This piece is a rocking horse's head, neck and front leg in one. Heights are from the floor, distances ahead of the horse's mid-length.

- It stands on a level cross board, 15 mm thick and 66 mm wide, top at 52, centred at 191.
- The seat is 15 mm thick, underside at 273. Its nose has a slot 18.5 mm wide, from a floor at 96 to a mouth at 121. A 6 mm screw crosses the slot at 108, 280.5 up.
- Two level rods, 19 mm thick and 238 long, pass through: the hand hold at 139, 413 up, and the foot support at 157, 142 up. Each has a 3 mm hole across its middle. Neither may turn or slide.

A foot puts 250 N on the lower rod, 100 mm from its middle. The seat may bring 500 N. Toddlers handle it; keep it under 520 high. 10,000 a year.

The seat's slot calls for a flat 18 mm panel, so I rout it from plywood and paint it. Both rod bores are cut in the same set-up, at 19.2, and kept free of paint for a push fit. The foot load gives 6 x 25,000 / (18² x 19) = 24 MPa at the bore's mouths, which needs a test. The leg keeps over 20 of wood on each side of that bore.

A notch 15.5 high in the neck's rear edge takes the seat. Its lower lip has about 101 mm² of contact, or 5 MPa under 500 N. Small reliefs clear the notch's corners.

A wood screw from the rear edge pins each rod through its cross hole. The foot is 52 long, with one M6 bolt from below into a barrel nut, and a dowel 12 to each side to stop twisting. Outline edges are rounded to 2.

The part in OpenSCAD (millimetres):

```openscad
// Head.

$fn = 96;

PLY = 15;  // cross boards, seat and backrest
PANEL = 18;  // runners, head and rear legs
EDGE = 2;  // radius of the edges that a child touches
BOLT_LENGTH = 45;
BOLT_CLEAR = 6.5;
BOLT_SINK = 2;
SCREW_LENGTH = 45;
SCREW_CLEAR = 4.5;
SCREW_BORE = 8.5;
TIP_ROOM = 2;  // holes run so far past a screw's tip
NUT = 10;
NUT_FOOT = 5;
NUT_BORE = NUT + 0.5;  // lets it be turned in its painted bore
NUT_FROM_TIP = 8;  // keeps the bolt's locking patch in the nut
// fluted dowels
DOWEL = 6;
DOWEL_LENGTH = 30;
DOWEL_IN_FACE = 11;
DOWEL_ROOM = 0.5;
EDGE_HOLE = DOWEL_LENGTH - DOWEL_IN_FACE + DOWEL_ROOM;
BOARD_Y = 191;
BOARD_TOP = 52;
FOOT = 52;  // length of each leg's foot
SEAT_TOP = 288;
SEAT_UNDER = SEAT_TOP - PLY;
// both slots are cut to the gauged sheet; paint and lacquer take up half the play
JOINT_Y = -96;
JOINT_PLAY = 0.5;
// dog-bone radius, and its centre's distance from wall and floor
RELIEF = 2.25;
RELIEF_SET = 1.5;
NECK_SCREW_Y = -108;
HEAD_BACK = [[-107, 174], [-86, 348]];
HEAD_OUTLINE = [
    [-176, 461], [-255, 469],  // mane
    [-264, 450], [-256, 435],  // ear
    [-255, 401], [-289, 312],  // brow and face
    [-280, 282], [-251, 265], [-227, 271],  // muzzle
    [-211, 291], [-185, 299], [-169, 277],  // jaw and throat
];
FOOT_DOWEL_PITCH = 24;  // a dowel each side of the foot's bolt, so the board fits either way round
ROD = 19;
ROD_BORE = ROD + 0.2;  // left bare: a push fit for the lacquered rod
FOOTREST_AT = [-157, 142];
// its slope, and its head's distance from the rod's axis
HANDLE_LOCK = [45, 20];
FOOTREST_LOCK = [-23, 33];
BACK_Y = 166.5;
BACK_LEAN = 11;
BACK_HEIGHT = 125;
RAIL_HEIGHT = 22;
RAIL_REACH = 329;
RAIL_FALL = 1.5;  // degrees, toward the handle
LEFT = 1;
RIGHT = -1;
SIDES = [RIGHT, LEFT];

function turned(p, angle) = [
    p[0] * cos(angle) - p[1] * sin(angle),
    p[0] * sin(angle) + p[1] * cos(angle)
];

HANDLE_AT = [BACK_Y, SEAT_TOP]
    + turned([0, BACK_HEIGHT], -BACK_LEAN)
    + turned([-RAIL_REACH, RAIL_HEIGHT / 2], RAIL_FALL);

BOLT_GRIP = PLY - BOLT_SINK;
SCREW_DEPTH = SCREW_LENGTH + TIP_ROOM;
FOOT_HEAD_Z = BOARD_TOP - BOLT_GRIP;

SAG = 0.01;  // of the outline's facets
EDGE_STEPS = 8;  // facets across a rounded edge
eps = 0.1;

// The outline is a chain of tangent arcs in [y, z], counterclockwise.
heel = [-BOARD_Y + FOOT / 2, BOARD_TOP];
toe = [-BOARD_Y - FOOT / 2, BOARD_TOP];
corners = concat([heel, HEAD_BACK[1]], HEAD_OUTLINE, [toe]);
arcs = len(corners) - 1;

function direction(a, b) = atan2(b[1] - a[1], b[0] - a[0]);
function wrap(angle) = angle - 360 * round(angle / 360);

// direction of travel at the start of each arc
heel_heading = direction(heel, HEAD_BACK[0]) + direction(heel, HEAD_BACK[1])
    - direction(HEAD_BACK[0], HEAD_BACK[1]);
headings = [
    for (i = 0, h = heel_heading; i < arcs;
         h = 2 * direction(corners[i], corners[i + 1]) - h, i = i + 1) h
];

// [point, heading] along an arc from a, without its end b;
// before and after add steps beyond these
function arc_points(a, b, heading, before = 0, after = 0) =
    let (
        chord = norm(b - a),
        bend = wrap(direction(a, b) - heading),
        radius = chord / (2 * abs(sin(bend))),
        steps = ceil(2 * abs(bend) * PI / 180 * sqrt(radius / (8 * SAG)))
    )
    [
        for (i = [-before : steps - 1 + after])
            let (t = bend * i / steps, reach = chord * sin(t) / sin(bend))
            [a + reach * [cos(heading + t), sin(heading + t)], heading + 2 * t]
    ];

// the first and last arcs run on below the foot, which is then cut flat
outline = [
    for (i = [0 : arcs - 1])
        each arc_points(corners[i], corners[i + 1], headings[i],
                        before = i == 0 ? 1 : 0,
                        after = i == arcs - 1 ? 2 : 0)
];

// Panel with rounded edges, from rings of the outline set in by the fillet.
module blank() {
    flat = PANEL / 2 - EDGE;
    rings = concat(
        [for (i = [0 : EDGE_STEPS]) let (a = 90 * i / EDGE_STEPS)
            [-flat - EDGE * cos(a), EDGE * (1 - sin(a))]],
        [for (i = [EDGE_STEPS : -1 : 0]) let (a = 90 * i / EDGE_STEPS)
            [flat + EDGE * cos(a), EDGE * (1 - sin(a))]]
    );
    n = len(outline);
    last = len(rings) - 1;
    points = [
        for (ring = rings, p = outline) [
            ring[0],
            p[0][0] - ring[1] * sin(p[1]),
            p[0][1] + ring[1] * cos(p[1])
        ]
    ];
    sides = [
        for (k = [0 : last - 1], i = [0 : n - 1])
            let (
                j = (i + 1) % n,
                a = k * n + i,
                b = k * n + j,
                c = b + n,
                d = a + n
            )
            each [[a, d, c], [a, c, b]]
    ];
    polyhedron(
        points = points,
        faces = concat(
            [[for (i = [0 : n - 1]) i]],
            [[for (i = [n - 1 : -1 : 0]) last * n + i]],
            sides
        ),
        convexity = 10
    );
}

// Hole through the panel's thickness.
module cross_hole(at, d) {
    translate([0, at[0], at[1]])
        rotate([0, 90, 0])
            cylinder(h = 2 * PANEL, d = d, center = true);
}

// Clearance hole with a countersink, counterbored where that lies under the face.
module lock_hole(at, lock) {
    slope = lock[0];
    reach = lock[1];
    clear = SCREW_CLEAR / 2;
    sink = SCREW_BORE / 2;
    translate([0, at[0] + reach * cos(slope), at[1] + reach * sin(slope)])
        rotate([slope - 90, 0, 0])
            rotate_extrude()
                polygon([
                    [0, -SCREW_DEPTH], [clear, -SCREW_DEPTH], [clear, clear - sink],
                    [sink, 0], [sink, SCREW_DEPTH], [0, SCREW_DEPTH],
                ]);
}

// slot for the seat, with dog-bones in the floor's corners
module neck_notch() {
    slot_width = PLY + JOINT_PLAY;
    translate([-PANEL, JOINT_Y, SEAT_UNDER])
        cube([2 * PANEL, PLY, slot_width]);
    for (s = SIDES)
        cross_hole([
            JOINT_Y + RELIEF_SET,
            SEAT_UNDER + slot_width / 2 + s * (slot_width / 2 - RELIEF_SET)
        ], 2 * RELIEF);
}

module rod_bores() {
    for (at = [HANDLE_AT, FOOTREST_AT])
        cross_hole(at, ROD_BORE);
}

module neck_screw() {
    cross_hole([NECK_SCREW_Y, SEAT_UNDER + PLY / 2], BOLT_CLEAR);
}

// the foot's bolt, crossed by the blind bore of its barrel nut, which goes in from the left face
module foot_bolt() {
    translate([0, -BOARD_Y, FOOT_HEAD_Z])
        cylinder(h = BOLT_LENGTH + TIP_ROOM, d = BOLT_CLEAR);
}

module foot_nut() {
    translate([-NUT_FOOT, -BOARD_Y, FOOT_HEAD_Z + BOLT_LENGTH - NUT_FROM_TIP])
        rotate([0, 90, 0])
            cylinder(h = PANEL / 2 + NUT_FOOT + eps, d = NUT_BORE);
}

module foot_dowels() {
    for (s = SIDES)
        translate([0, -BOARD_Y + s * FOOT_DOWEL_PITCH / 2, BOARD_TOP - eps])
            cylinder(h = EDGE_HOLE + eps, d = DOWEL);
}

module head() {
    difference() {
        blank();

        // flat underside of the foot
        translate([-PANEL, -BOARD_Y - FOOT, BOARD_TOP - PANEL])
            cube([2 * PANEL, 2 * FOOT, PANEL]);

        neck_notch();
        rod_bores();
        neck_screw();

        // locking screws of the rods
        lock_hole(HANDLE_AT, HANDLE_LOCK);
        lock_hole(FOOTREST_AT, FOOTREST_LOCK);

        foot_bolt();
        foot_nut();
        foot_dowels();
    }
}

head();
```
